- Joins the lid of a lathe steady rest to its base and lets it swing 127.5 degrees by hand.
- Lid: one iron tongue, 11.9 mm wide, reamed 9.50. The pin must turn with it.
- Base: an iron fork with a 12 mm gap and two 7 mm cheeks, 26 mm over both, reamed 9.55. The pin must run free here.
- It goes in from the front through all three holes; both ends are open.
- Load: 340 N across the pin, shared by the two cheeks.
- Oil, chips and an occasional drop of lubricant.
- 1,000 a year.

One plain diameter does both jobs. At 9.52 mm the pin is 0.02 mm over the tongue's hole, so it grips there, and 0.03 mm under the cheek holes, so it runs free. Those margins need a ground surface, so the pin is turned from free-cutting steel, parted off and centreless ground. A grooved or stepped pin would add work for nothing.

Strength doesn't decide anything: 340 N over two sections of 71 mm² is about 2 MPa.

At 29 mm it stands 1.5 mm proud of each cheek. Both ends have a 0.5 mm chamfer, which leads the pin into the tongue without shaving the iron. The front end carries a low pip and two small dimples.

CAD program (OpenSCAD, mm):

```openscad
// Hinge pin.

$fn = 96;

HINGE_D = 9.5;
HINGE_PIN_L = 29;
// on the pin's front end
DIMPLE_D = 1.2;
DIMPLE_R = 2.9;
DIMPLE_DEPTH = 1;
PIP_D = 3;
PIP_H = 0.3;
HINGE_PIN_D = HINGE_D + 0.02;
BREAK = 0.5;  // chamfer of turned edges
eps = 0.01;

module turned_pin() {
    r = HINGE_PIN_D / 2;
    rotate_extrude()
        polygon([
            [0, 0],
            [r - BREAK, 0],
            [r, BREAK],
            [r, HINGE_PIN_L - BREAK],
            [r - BREAK, HINGE_PIN_L],
            [PIP_D / 2, HINGE_PIN_L],
            [PIP_D / 2, HINGE_PIN_L + PIP_H],
            [0, HINGE_PIN_L + PIP_H]
        ]);
}

difference() {
    turned_pin();
    for (y = [-DIMPLE_R, DIMPLE_R])
        translate([0, y, HINGE_PIN_L - DIMPLE_DEPTH])
            cylinder(d = DIMPLE_D, h = DIMPLE_DEPTH + eps);
}
```
